Between the front and rear legs on each side of a spraying drone runs a level rail that carries the battery tray. Take its middle as datum, x along it. Its ends stand in sockets of 18.1 mm bore with floors at x = ±111 and mouths at x = ±90. The tray lies on top of it and is bolted down by vertical M4 bolts at x = ±65. Each bolt runs in a flanged bush, 6.9 mm outside, that is pushed up through the rail and takes the bolt's squeeze. At x = 0 a clamp with an 18.1 mm eye holds the spray boom, located by a level 3 mm spring pin across the rail.

A hard landing puts 40 N on the rail through the two bolts. It gets wet with spray. Yearly need: 300.

This rail is lightly loaded but has to hold three things in the right places. It is 18 x 1 mm tube in 6061-T6, cut to 222 mm so that it bottoms in both sockets and spaces the legs. The ends are chamfered 0.5 mm to enter them, and the tube is anodised black.

Two 7 mm holes go straight through from top to bottom, 130 mm apart, with 0.1 mm of play on the bushes. A plain bolt hole would let the tray bolt flatten a 1 mm wall; the larger hole lets the bush stand inside instead. The 3 mm pin hole in the middle runs level, at right angles to the others. All are drilled in a jig, since they fix tray and boom. At a bolt hole the 20 N acts about 25 mm from the socket's mouth, 0.5 N m, or some 5 MPa on what is left of the section.

The part in FreeCAD (millimetres):

```python
"""Side rail. Here z runs along it from one end, so that its middle is at z = 111, and x points up."""

import FreeCAD as App
import Part
from FreeCAD import Vector

EDGE = 0.5  # lead-in of bores and spigots
CROSS_PIN_D = 3
LEG_D = 18
LEG_WALL = 1
LEG_X = 128
TEE_FLOOR = 17
RAIL_CORE_HOLE = 7
TRAY_BOLT_X = 65
SIDE_RAIL_L = 2 * (LEG_X - TEE_FLOOR)


def plain_tube(outside, wall, length, edge=0):
    tube = Part.makeCylinder(outside / 2, length)
    if edge:
        rims = [e for e in tube.Edges if isinstance(e.Curve, Part.Circle)]
        tube = tube.makeChamfer(edge, rims)
    return tube.cut(Part.makeCylinder(outside / 2 - wall, length))


SIDE_RAIL_HOLES = [SIDE_RAIL_L / 2 + s * TRAY_BOLT_X for s in (-1, 1)]

rail = plain_tube(LEG_D, LEG_WALL, SIDE_RAIL_L, EDGE)
holes = [
    Part.makeCylinder(RAIL_CORE_HOLE / 2, 2 * LEG_D, Vector(-LEG_D, 0, z), Vector(1, 0, 0))
    for z in SIDE_RAIL_HOLES
]
holes.append(
    Part.makeCylinder(CROSS_PIN_D / 2, 2 * LEG_D, Vector(0, -LEG_D, SIDE_RAIL_L / 2), Vector(0, 1, 0))
)
for hole in holes:
    rail = rail.cut(hole)

result = rail
Part.show(result)
```
